One ejector must empty two separate vacuum circuits on a sheet lifter, and one regulated air feed must release both; this manifold connects them without letting one circuit leak into the other. It hangs under a 3 mm plate on two M5 screws, 48 mm apart. From its centre, the circuits leave at 40 mm each side, toward the beam, through G1/4 filters. On the opposite face the ejector (G1/4) is central. Each circuit also needs a G1/8 gauge fitting and a G1/8 vacuum switch, and the release regulator is G1/4. Four press-in check valves, 10 mm in diameter and 16 mm long, are to be used: two light ones for vacuum, and two for release that open at 1.5 bar. Pressures run from −85 kPa to 0.18 MPa. The width available is 140 mm, and 150 are made a year.

All the passages can be straight drillings, so a sawn bar of 6061-T6, 120 × 60 × 26 mm, is enough. 

Two 6 mm galleries run lengthwise, 12 mm either side of the middle. The rear one belongs to the ejector and the front one to release air. In each, a check valve sits on both sides of the centre, in a 10 mm bore from the end. Two 6 mm cross holes, 40 mm from the centre, join the galleries outside the checks; each is one circuit. Air can therefore pass from a circuit to the ejector, or from release to a circuit, but not between circuits. The 1.5 bar checks must go in the front gallery. While a sheet is held, that gallery is vented, and up to 0.85 bar of vacuum would draw air through a light check and drop the sheet. In the rear gallery a 1.5 bar check would never open, and its circuit would not grip. Of the 1.8 bar of release air, 0.3 bar reaches the circuits.

Filters go on the front, ejector and gauges on the rear, and switches and regulator underneath. Four G1/4 plugs close the gallery ends and give access to the checks. The M5 holes lie between the galleries, with 4.5 mm of metal to the check bores.

CAD program (CadQuery, mm):

```python
"""Vacuum block. The rear gallery is the ejector's, the front one brings release air; a check valve leads from each to either circuit."""

import cadquery as cq

BLOCK_L = 120
BLOCK_W = 60
BLOCK_H = 26
GALLERY_Y = 12
GALLERY_D = 6
CIRCUIT_X = 40
CHECK_X = 14
CHECK_D = 10
BLOCK_SCREW_X = 24
M5 = (5, 0.8, 4.2)
G18 = (9.73, 0.907, 8.8)
G14 = (13.16, 1.337, 11.8)
X, Y, Z, NX, NY, NZ = (1, 0, 0), (0, 1, 0), (0, 0, 1), (-1, 0, 0), (0, -1, 0), (0, 0, -1)


def drilled(point, along, d, depth, **more):
    return {"at": cq.Vector(point), "along": cq.Vector(along), "d": d, "depth": depth, **more}


def tapped(point, along, thread, deep, depth):
    """A tapped hole."""
    d, _, drill_d = thread
    return drilled(point, along, drill_d, depth, tap=d, tap_depth=deep)


def drill(body, holes):
    for h in holes:
        start, along = h["at"], h["along"]
        d = h.get("ream", h["d"])
        body = body.cut(cq.Solid.makeCylinder(d / 2, h["depth"], start, along))
        if "tap" in h:
            body = body.cut(cq.Solid.makeCylinder(h["tap"] / 2, h["tap_depth"], start, along))
        end = start + along * h["depth"]
        body = body.cut(cq.Solid.makeCone(h["d"] / 2, 0, 0.3 * h["d"], end, along))
    return body


BLOCK_HOLES = [
    drilled((BLOCK_L / 2, -GALLERY_Y, 0), NX, GALLERY_D, BLOCK_L / 2),
    drilled((-BLOCK_L / 2, -GALLERY_Y, 0), X, GALLERY_D, BLOCK_L / 2),
    *[drilled((side * BLOCK_L / 2, y, 0), (-side, 0, 0), CHECK_D - 0.2, BLOCK_L / 2 - CHECK_X, ream=CHECK_D)
      for y in (GALLERY_Y, -GALLERY_Y) for side in (1, -1)],
    *[drilled((side * CIRCUIT_X, BLOCK_W / 2, 0), NY, 6, BLOCK_W + 2) for side in (1, -1)],
    *[tapped((side * BLOCK_L / 2, y, 0), (-side, 0, 0), G14, 10.2, 13) for y in (GALLERY_Y, -GALLERY_Y) for side in (1, -1)],
    *[tapped((side * CIRCUIT_X, -BLOCK_W / 2, 0), Y, G14, 8.5, 11) for side in (1, -1)],
    *[tapped((side * CIRCUIT_X, BLOCK_W / 2, 0), NY, G18, 8, 10) for side in (1, -1)],
    tapped((0, BLOCK_W / 2, 0), NY, G14, 8.5, 11),
    tapped((0, -GALLERY_Y, -BLOCK_H / 2), Z, G14, 8.5, 11),
    *[tapped((side * CIRCUIT_X, GALLERY_Y, -BLOCK_H / 2), Z, G18, 8, 10) for side in (1, -1)],
    *[tapped((side * BLOCK_SCREW_X, 0, BLOCK_H / 2), NZ, M5, 11, 14) for side in (1, -1)],
]

block = drill(cq.Workplane("XY").box(BLOCK_L, BLOCK_W, BLOCK_H), BLOCK_HOLES)

# The rear gallery, bored from both ends, and the ejector's port into its middle
rear = cq.Plane(origin=(0, GALLERY_Y, 0), xDir=NY, normal=X)
for side in (1, -1):
    bore = cq.Workplane(rear).circle(GALLERY_D / 2).extrude(side * BLOCK_L / 2)
    block = block.cut(bore, clean=False)
port = cq.Workplane("XZ", origin=(0, GALLERY_Y, 0)).circle(GALLERY_D / 2).extrude(-(BLOCK_W / 2 - GALLERY_Y))

result = block.cut(port, clean=False)
```
